The suction blower of a robot vacuum weighs 150 g and must not pass its hum to the plastic body. It is clamped between a seat below and an air duct above, with a gap of 2.2 mm at each; one design should fill both, 200,000 a year. Below, a round motor housing 30 mm across passes through the part, and the seat is a rim from 32 to 37 mm in diameter. Above, the duct's 30 mm opening meets the blower's 30 mm inlet on flat faces, and the joint must hold 2,700 Pa of suction. The air there is filtered and dry.

Both places want something soft that fills 2.2 mm, carries a light load and seals flat faces. A ring of soft closed-cell foam does all three; open-cell foam would let air through. I make it 3 mm thick, so the clamp squeezes it by 0.8 mm, or 27 percent: enough to close the joint, and still soft enough to keep the hum out of the body.

The bore is 30.5 mm. It slips over the motor housing below with 0.25 mm to spare all round, and it leaves the air inlet above fully open. The outside is 37 mm, flush with the lower seat's rim. That leaves a band 3.25 mm wide, which is also enough for the seal on the duct's side.

A plain flat ring needs no mould, only a steel-rule die and sheet with a self-adhesive back, and the same ring goes in both places, so nobody can mix them up. The adhesive holds the upper ring on the duct, where nothing else centres it, while the duct is lowered onto the blower.

The model, in build123d:

```python
"""Blower ring."""

from build123d import *

DRAFT = 0.5
BLOWER_INLET = 30
FOAM_T = 3
BLOWER_RING_D = 37


def disc(d, *places):
    with BuildSketch() as outline:
        with Locations(*(places or [(0, 0)])):
            Circle(d / 2)
    return outline.sketch


def prism(outline, start, end, along="z", taper=DRAFT, r=0):
    """Full size at start, drafted toward end, and rounded there with r. Along x the sketch shows (y, z), along y it shows (x, z)."""
    plane, way = {"z": (Plane.XY, 1), "x": (Plane.YZ, 1), "y": (Plane.XZ, -1)}[along]
    plane, length = plane.offset(way * start), way * (end - start)
    with BuildPart() as body:
        extrude(plane * outline, length, dir=plane.z_dir)
        if taper:
            neutral = Plane(plane.origin, z_dir=plane.z_dir * length)
            sides = lambda solid: [f for f in solid.faces() if abs(f.normal_at().dot(plane.z_dir)) < 0.5]
            add([solid.draft(sides(solid), neutral, taper) for solid in body.solids()], mode=Mode.REPLACE)
        if r:
            fillet(body.faces().group_by(Axis(plane.origin, plane.z_dir * length))[-1].edges(), r)
    return body.part


def pad(outline, start, end, along="z", taper=DRAFT, r=0):
    add(prism(outline, start, end, along, taper, r))


def plate(outline, start, end, along="z"):
    pad(outline, start, end, along, 0)


def ring(inner, outer, *places):
    return disc(outer, *places) - disc(inner, *places)


with BuildPart() as foam:
    plate(ring(BLOWER_INLET + 0.5, BLOWER_RING_D), 0, FOAM_T)

result = foam.part
```
